- A golfer reads the card through this lid and opens it with one hand; it keeps rain off a shallow tray on a trolley handle.
- Datum: middle of the tray's front edge, at the underside of its floor; x across, y back, z up.
- Tray: 106 × 140 × 13 mm, 2 mm walls, corner radius 10, narrowing 1° downward.
- In front, a flat apron joins the tray at rim height and reaches back to y = 11.
- Hinge: two tray lugs, 4.4 mm wide, at y = 36 and 106. Their 2 mm rivets, 17 mm in grip, lie at x = −59.5, z = 9.
- Latch side: x = +53; the tray's lower edge is free to hook under.
- Swing: about 270°.
- Sun, rain and knocks; 3,000 a year.

The card must be legible and the latch must flex, so the lid is clear polycarbonate, 2 mm thick, with hinge and latch moulded in. The grade is UV-stabilised, since the sun yellows plain polycarbonate and makes it brittle.

It overhangs the tray by 0.6 mm of play and a 2 mm skirt that hangs 4.5 mm over the rim. The skirt stops at y = 13, since the apron is in its way further forward.

Each tray lug sits between two 6 mm knuckles with 0.3 mm gaps, which fills the rivet's 17 mm grip. The knuckles are drilled 2.05 mm after moulding. Left square, their outer top corners would lie 6.67 mm from the rivet's axis and the tray's side only 6.57 mm, so they would rub by 0.1 mm at about 244° of the swing, and only the hinge's play would let them by. A bevel takes 1 mm off these corners, which leaves them 6.29 mm from the axis and 0.28 mm clear of the tray.

The latch is a tongue 18 mm wide and 1.5 mm thick, with a barb that hooks under the tray's edge. Passing the rim bends it 1 mm over about 13 mm, a strain near 1.3%, which polycarbonate stands repeatedly if the root is rounded. Opening stretches the inner corner between the tongue and the lid's underside, and a sharp one could crack after repeated opening. That corner is therefore rounded to 0.5 mm; this still clears the tray's rim, 0.6 mm away. A core through the top forms the barb's upper face. The window it leaves lies over the tray's wall and beyond, not over the card. Three pads stand 1 mm proud on top.

The part in build123d (millimetres):

```python
"""Scorecard lid, in clear UV-stabilised polycarbonate."""

from collections import namedtuple
from math import radians, tan
from build123d import *

DRAFT = 1
Bore = namedtuple("Bore", "at along d depth tap", defaults=[None])
TRAY = (106, 140, 13)
TRAY_R = 10
LID_WALL, LID_PLAY, LID_SKIRT, LID_HINGE_Y, LID_LUG, LID_KNUCKLE = 2, 0.6, 4.5, (36, 106), 4.4, 6
LID_PIN = (-TRAY[0] / 2 - 6.5, TRAY[2] - 4)  # x, z
LID_TAB, LID_BARB, LID_BARB_PLAY = (1.5, 18), (1.6, 7.8, 3), 0.3
HIGH = (Align.CENTER, Align.CENTER, Align.MAX)
CUT = Mode.SUBTRACT
BOTH = (1, -1)


def facing(origin, z_dir, x_dir=None):
    return Location(Plane(origin=origin, x_dir=x_dir, z_dir=z_dir))


def outline(points, plane=Plane.XZ):
    with BuildSketch(plane) as sketch:
        with BuildLine():
            Polyline(*points, close=True)
        make_face()
    return sketch.sketch


def slab(width, length, z0, z1, draft=DRAFT, at=(0, 0), radius=0):
    """A drafted rib or pocket, of that size at z0 and narrowing toward z1."""
    with BuildPart() as block:
        for z, lean in ((z0, 0), (z1, abs(z1 - z0) * tan(radians(draft)))):
            with BuildSketch(Plane.XY.offset(z)), Locations(at):
                if radius:
                    RectangleRounded(width - 2 * lean, length - 2 * lean, radius - lean)
                else:
                    Rectangle(width - 2 * lean, length - 2 * lean)
        loft(ruled=True)
    return block.part


def drilled(bores):
    """What the drills and taps take away; threads are plain, at the major diameter."""
    cutters = []
    for bore in bores:
        r, tip = bore.d / 2, bore.d * 0.3
        mouth = [(bore.tap.d / 2, -1), (bore.tap.d / 2, bore.tap.depth), (r, bore.tap.depth)] if bore.tap else [(r, -1)]
        with BuildPart() as cutter:
            revolve(outline([(0, -1), *mouth, (r, bore.depth), (0, bore.depth + tip)]))
        cutters.append(facing(bore.at, bore.along) * cutter.part.solid())
    return cutters


LID_SPAN = LID_LUG + 2 * LID_KNUCKLE + 0.6
LID_BORES = [Bore((LID_PIN[0], y - LID_SPAN / 2, LID_PIN[1]), (0, 1, 0), 2.05, LID_SPAN + 1) for y in LID_HINGE_Y]


def knuckle(y, width, top, root):
    with BuildPart() as lug:
        add(slab(root - LID_PIN[0] + 3.2, width, top, LID_PIN[1] - 3.2, at=((root + LID_PIN[0] - 3.2) / 2, y)))
        fillet(lug.edges().group_by(Axis.Z)[0].sort_by(Axis.X)[0], 3)
    return lug.part


LID_PARTING = TRAY[2] + 0.4
LID_TAB_X, LID_TAB_Y = TRAY[0] / 2 + LID_PLAY, TRAY[1] / 2


def barb_window():
    """The way of the core that forms the top of the catch's barb."""
    return slab(LID_BARB[0] + 0.6, LID_BARB[1] + 0.5, TRAY[2] + 4, -LID_BARB_PLAY, 0.6, (LID_TAB_X - LID_BARB[0] / 2 + 0.08, LID_TAB_Y))


def tongue(tip):
    """The catch's spring. Opening stretches its inner side, so it meets the lid's underside in a round corner."""
    top, foot = TRAY[2] + 0.01, tip - 1
    with BuildPart() as spring:
        add(slab(LID_TAB[0] + 1, LID_TAB[1], LID_PARTING, tip, 0.6, (LID_TAB_X + LID_TAB[0] / 2 - 0.5, LID_TAB_Y)))
        with BuildSketch(Plane.XZ.offset(-LID_TAB_Y)) as room:
            Polygon((LID_TAB_X - 5, foot), (LID_TAB_X + (top - foot) * tan(radians(0.6)), foot), (LID_TAB_X, top), (LID_TAB_X - 5, top), align=None)
            fillet(room.vertices().group_by(Axis.Y)[-1].sort_by(Axis.X)[-1], 0.5)
        extrude(amount=LID_TAB[1], both=True, mode=CUT)
    return spring.part


def lid_moulding():
    width, length, under = TRAY[0] + 2 * (LID_PLAY + LID_WALL), TRAY[1] + LID_PLAY + LID_WALL, TRAY[2]
    top, centre, radius = under + LID_WALL, (0, length / 2), TRAY_R + LID_WALL
    with BuildPart() as lid:
        add(slab(width, length, LID_PARTING, top, 20, centre, radius))
        add(slab(width, length, LID_PARTING, under - LID_SKIRT, 1, centre, radius))
        add(slab(width - 2 * LID_WALL + 0.2, length + 20, under - LID_SKIRT, under, 1, (0, length / 2 - 10 - LID_WALL), TRAY_R), mode=CUT)
        with Locations((0, 0, under)):
            Box(width + 2, 2 * (TRAY_R + 3), 20, align=HIGH, mode=CUT)
            with Locations(*[(-width / 2, y) for y in LID_HINGE_Y]):
                Box(10, LID_LUG + 0.6, 20, align=HIGH, mode=CUT)
        add([knuckle(y + side * (LID_SPAN - LID_KNUCKLE) / 2, LID_KNUCKLE, LID_PARTING, 1.2 - width / 2) for y in LID_HINGE_Y for side in BOTH])
        add([slab(12, LID_KNUCKLE, LID_PARTING, top, 10, (LID_PIN[0] + 2.8, y + side * (LID_SPAN - LID_KNUCKLE) / 2)) for y in LID_HINGE_Y for side in BOTH])
        # a bevel lets the knuckles' outer top corners pass the tray's side as the lid swings
        edge = LID_PIN[0] - 3.2
        extrude(outline([(edge - 1, top - 2.3), (edge + 2.3, top + 1), (edge - 1, top + 1)]), length, both=True, mode=CUT)
        # the catch springs from the top, and hooks under the tray
        with Locations((LID_TAB_X, LID_TAB_Y, under)):
            Box(10, LID_TAB[1] + 3, 20, align=HIGH, mode=CUT)
        tip = -LID_BARB_PLAY - LID_BARB[2]
        add(tongue(tip))
        nose, back = LID_TAB_X - LID_BARB[0], LID_TAB_X + 0.4
        barb = outline([(back, -LID_BARB_PLAY), (nose, -LID_BARB_PLAY), (nose, -LID_BARB_PLAY - 0.3), (back, tip + 0.1)], Plane.XZ.offset(-LID_TAB_Y))
        extrude(barb, LID_BARB[1] / 2, both=True)
        add(barb_window(), mode=CUT)
        add([slab(16, 18, top, top + 1, 20, (0, 11), 2), slab(20, 16, top, top + 1, 20, (0, length - 22), 4), slab(7, 22, top, top + 1, 20, (38, length - 55), 3)])
    return lid.part


with BuildPart() as lid:
    add(lid_moulding())
    add(drilled(LID_BORES), mode=CUT)

result = lid.part
```
